One end of a small hanging cable chain is held still by this bracket on the side of a robot's upright. The chain's end tongue, 24 mm wide, stands square to the upright's side face; its two M3 threads lie 13.25 mm out from that face, 5 and 15 mm above the tongue's lower end. In the side face, 26 mm to the right of the tongue's nearer face as one looks at the upright from that side, are two M4 threads, 7 and 23 mm above the same end. Chain and lines hang with no more than about 10 N, even when the carriage reverses. It sits inside a dry column, and 300 a year are wanted.

Ten newtons ask almost nothing of a bracket, so I look for a stock section that reaches both pairs of threads. An aluminium angle of 31.75 x 19.05 x 3.175 mm does: the long leg lies on the upright and the short one backs the tongue.

Sawing it to 30 mm and drilling four holes finishes the shape, with no bending. The holes are 4.5 mm for the M4 screws and 3.4 mm for the M3.

The long leg carries the M4 heads well away from the corner, so a key can reach the M3 screws over them. The short leg leaves 5.8 mm from the M3 holes' centres to its edge. A clear anodised coat finishes it.

The part in FreeCAD (millimetres):

```python
"""Chain angle, drawn upside down: z = 0 is the tongue's lower end, and -z points up. The upright's side face lies at y = 0, the tongue's nearer face at x = 0."""

import FreeCAD as App
import Part
from FreeCAD import Vector

BACK = Vector(1, 0, 0)
FAR = Vector(0, 1, 0)
CLEAR = {2.5: 2.9, 3: 3.4, 4: 4.5, 5: 5.5, 6: 6.6}  # ISO 273, medium

SPINE_Y = 56
CHAIN_Y = 69.25
TONGUE_HOLES = (5, 15)
ANGLE_FOOT, ANGLE_W, ANGLE_T, ANGLE_L = 31.75, 19.05, 3.175, 30
ANGLE_CHAIN_BOLTS = [Vector(ANGLE_T, CHAIN_Y - SPINE_Y, -z) for z in TONGUE_HOLES]
ANGLE_BOLTS = [Vector(26, ANGLE_T, z) for z in (-7, 7 - ANGLE_L)]


def drilled(shape, points, way, d, depth):
    """Holes from points on a face that looks toward way."""
    return shape.cut([Part.makeCylinder(d / 2, depth, point, -way) for point in points])


foot = Part.makeBox(ANGLE_FOOT, ANGLE_T, ANGLE_L, Vector(0, 0, -ANGLE_L))
leg = Part.makeBox(ANGLE_T, ANGLE_W, ANGLE_L, Vector(0, 0, -ANGLE_L))
angle = foot.fuse(leg).removeSplitter()
angle = drilled(angle, ANGLE_BOLTS, FAR, CLEAR[4], ANGLE_T)
angle = drilled(angle, ANGLE_CHAIN_BOLTS, BACK, CLEAR[3], ANGLE_T)

result = angle
Part.show(result)
```
